A bent steel rod, 12 mm thick, guards the motors on each side of our crawler. Its front end comes down square onto the deck and needs a foot. There are two such ends on a crawler, 80 a year.

Measure from the rod's axis. The foot stands on the deck, 6 thick, directly over the upper edge of an 8 mm side plate. That edge has M4 threads 16 and 32 ahead of the rod, 9 deep. Behind the rod the side plate rises through the deck from 16 on. Inboard, a moving spring passes 8.5 away.

People will lift by the rail although they shouldn't: reckon with 300 N upward at this end. The rod is mild steel and is painted after it is complete.

The threads lie in one line ahead of the rod, so the foot is a narrow tongue that reaches forward over them. It is S235, like the rod, because it is welded to it and painted with it.

The spring limits the width to less than 17, and I take 14. That leaves 1 mm beside the rod for the weld, and 1.5 to the spring. At the back it ends at 11, short of the rising plate; at the front at 39, 7 past the second hole.

An upward pull of 300 N bends the foot at the first screw: 300 x 16 = 4.8 N m. The 4.5 hole leaves 9.5 x 6 mm of section there, so the stress is about 84 MPa, a third of the steel's yield. Hence 6 mm of thickness.

The first hole's distance of 16 also keeps the screw's head clear of the weld. Laser-cut, corners of 3, no further machining.

The part in CadQuery (millimetres):

```python
"""Rail foot."""

import cadquery as cq

FOOT_T = 6
FOOT_W = 14
FOOT_REACH = (16, 32)
CLEAR = {2: 2.4, 2.5: 2.9, 3: 3.4, 4: 4.5, 5: 5.5, 6: 6.6, 8: 9, 10: 11}  # ISO 273 medium

foot = (
    cq.Workplane("XY")
    .moveTo(-11, -FOOT_W / 2)
    .lineTo(FOOT_REACH[1] + 7, -FOOT_W / 2)
    .lineTo(FOOT_REACH[1] + 7, FOOT_W / 2)
    .lineTo(-11, FOOT_W / 2)
    .close()
    .extrude(FOOT_T)
    .edges("|Z")
    .fillet(3)
    .cut(
        cq.Workplane("XY")
        .pushPoints([(reach, 0) for reach in FOOT_REACH])
        .circle(CLEAR[4] / 2)
        .extrude(FOOT_T)
    )
)

result = foot
```
